- One of two side plates that hold a tilting camera in a quadcopter's nose.
- Datum: the tilt axis, an M3 screw.
- Floor: a 3 mm plate, its top 13 mm below the axis. Its two slots are 2.7 mm wide, from 19 to 7 mm ahead of the axis and from 7 to 21 mm behind it.
- Roof: a 3 mm plate, its underside 22 mm above the axis. A 2.7 mm notch, open to the front, runs from 13 to 6 mm ahead.
- A spacer 6 mm across bears on the inner face and an 8 mm disc spring on the outer, with 90 N between them. Friction there holds the tilt.
- The camera weighs 30 g, and its lens reaches 36 mm ahead of the axis.
- Goes in from above, before the roof.
- 4,000 a year.

Floor and roof already stand the right distance apart, so the cheek can be a flat plate that they trap, with no screws of its own. It is routed from 2.5 mm phenolic laminate, which slides into the 2.7 mm slots.

Two tabs, 10 and 12 mm long, drop into the floor. They are 2.8 mm deep and don't show below it. A tongue on top fills the roof's notch up to its upper face. Once the roof is on, the cheek can't lift or lean.

The router leaves 1.1 mm radii where the tabs meet the edge. The slots are 1 mm longer than the tabs at each end, which clears these radii except at the slots' own rounded corners. Those edges are broken by hand, so that the cheek sits flat. The tongue's rear foot has the same radius and meets the rounded corners of the roof's notch, so its edges are broken too; otherwise the roof would stand 0.3 mm off the cheek.

The pivot hole is 3.2 mm, with solid material round it for spacer and spring. Two slots, 13 by 4 mm, lighten the plate. It reaches 28 mm ahead of the axis, so the lens stands 8 mm beyond it.

The model, in CadQuery:

```python
"""Cheek, lying flat: its front points to -x, and y is the height above the floor's top. The tilt axis is at x = -186, y = 13."""

import cadquery as cq

ARM_T, PLATE_T = 8, 3
ARM_Z = 8  # underside of the quadcopter's arms, above the ground
STANDOFF_L = 35
ARM_TOP = ARM_Z + ARM_T
DECK_Z = ARM_TOP + PLATE_T
M3_CLEAR = 3.2
CHEEK_T = 2.5
CHEEK_TABS = ((-204, -194), (-178, -166))  # in the floor
CHEEK_NOTCH_Y = -192
CAMERA_Y = -186
CAMERA_H = 26
CAMERA_Z = DECK_Z + CAMERA_H / 2
CHEEK_FRONT, CHEEK_BACK = -214, -160


def prism(points, height):
    """Extrudes a polygon from (x, y, corner radius) upward."""
    body = cq.Workplane("XY").polyline([(x, y) for x, y, r in points]).close().extrude(height)
    for x, y, r in points:
        body = body.edges(cq.selectors.NearestToPointSelector((x, y, height / 2))).fillet(r)
    return body


(a, b), (c, d) = CHEEK_TABS
height, tab, relief = STANDOFF_L, PLATE_T - 0.2, 1.1
cheek = prism([(CHEEK_FRONT + 5, 0, 2), (a, 0, relief), (a, -tab, 0.6), (b, -tab, 0.6), (b, 0, relief), (c, 0, relief), (c, -tab, 0.6), (d, -tab, 0.6),
               (d, 0, relief), (CHEEK_BACK, 0, 2), (CHEEK_BACK, 10, 4), (-172, 20, 6), (-174, height, 2), (CHEEK_NOTCH_Y - 1, height, relief),
               (CHEEK_NOTCH_Y - 1, height + PLATE_T, 0.8), (-203, height + PLATE_T, 3), (CHEEK_FRONT, 24, 6), (CHEEK_FRONT, 6, 4)], CHEEK_T)
pivot = cq.Workplane("XY").center(CAMERA_Y, CAMERA_Z - DECK_Z).circle(M3_CLEAR / 2).extrude(CHEEK_T)
slots = cq.Workplane("XY").pushPoints([(-204, 15), (-190, 26)]).slot2D(13, 4, 35).extrude(CHEEK_T)

result = cheek.cut(pivot).cut(slots)
```
